When the worker lets go of the tool, the reel pulls the rope in until this piece meets the outlet. It must stop the rope there, soften the blow and then sit under a steady 52 N.

It goes on an aluminium ferrule, 6.5 mm across and 12 long, swaged round two parts of a 1.5 mm rope that lie side by side, 1.6 mm between centres. A stub of the second part stands 1.5 mm out of the ferrule towards the outlet. The outlet's plastic mouth is 10 mm wide and dished to a radius of 8 mm. The rope may arrive at a slant.

Hands in oily gloves touch it, at −10 to 50 °C. It should go on by hand, without glue, and come off for inspection. 20,000 a year, plus spares.

Oil decides for NBR, and rubber gives both the cushion and the grip. The sleeve is 20 mm long and about 12 mm across, with a small lip at the open end.

The nose is a dome of 8 mm radius, the same as the dished mouth, so it finds its seat when the rope comes in at a slant. In front of the ferrule lie 5.5 mm of solid rubber, which take the blow. Only a slot for the two rope parts, 1.7 mm wide, goes through it, and the rope's short stub is hidden there.

The bore is 6 mm for a 6.5 mm ferrule, so the sleeve stretches on and holds without glue. The ferrule can't pass the nose's slot, 3.3 by 1.7 mm, so the sleeve is threaded on the rope before the ferrule is swaged. For inspection it slides back along the rope; a spare goes on only when the rope's end is made anew. The bore is 14.5 mm deep and covers the whole ferrule. Compression moulding, parted at the open end, suits so simple a shape.

CAD program (CadQuery, mm):

```python
"""Bumper. A lipped sleeve whose domed nose seats in the outlet's mouth."""

import math

import cadquery as cq

PLAY = 0.2
ROPE_D = 1.5
BUMPER_D, BUMPER_L, BUMPER_LIP = 12, 20, 0.4
BUMPER_NOSE, BUMPER_DOME, BUMPER_GRIP = 5.5, 8, 0.5
FERRULE_D = 6.5
LEG_Y = 0.8

r = BUMPER_D / 2

# lipped sleeve, with the corners under the lip rounded
bumper = (
    cq.Workplane("XZ")
    .polyline([
        (0, 0),
        (r - PLAY, 0),
        (r, BUMPER_L - 2.5),
        (r + BUMPER_LIP, BUMPER_L - 1.2),
        (r + BUMPER_LIP, BUMPER_L),
        (0, BUMPER_L),
    ])
    .close()
    .revolve(360, (0, 0, 0), (0, 1, 0))
    .edges("%CIRCLE").edges(">>Z[-3]").fillet(2)
    .edges("%CIRCLE").edges(">>Z[-2]").fillet(1)
)

# stretches over the ferrule
bore = (
    cq.Workplane("XY", origin=(0, 0, BUMPER_NOSE))
    .circle((FERRULE_D - BUMPER_GRIP) / 2)
    .extrude(BUMPER_L)
)
rope_slot = (
    cq.Workplane("XY")
    .slot2D(2 * LEG_Y + ROPE_D + PLAY, ROPE_D + PLAY, 90)
    .extrude(BUMPER_NOSE)
)

# round-ended envelope that domes the nose
s = math.sqrt(0.5)
dome = (
    cq.Workplane("XZ")
    .moveTo(0, 0)
    .threePointArc((BUMPER_DOME * s, BUMPER_DOME * (1 - s)), (BUMPER_DOME, BUMPER_DOME))
    .lineTo(BUMPER_DOME, BUMPER_DOME + BUMPER_L)
    .lineTo(0, BUMPER_DOME + BUMPER_L)
    .close()
    .revolve(360, (0, 0, 0), (0, 1, 0))
)

result = bumper.cut(bore).cut(rope_slot).intersect(dome)
```
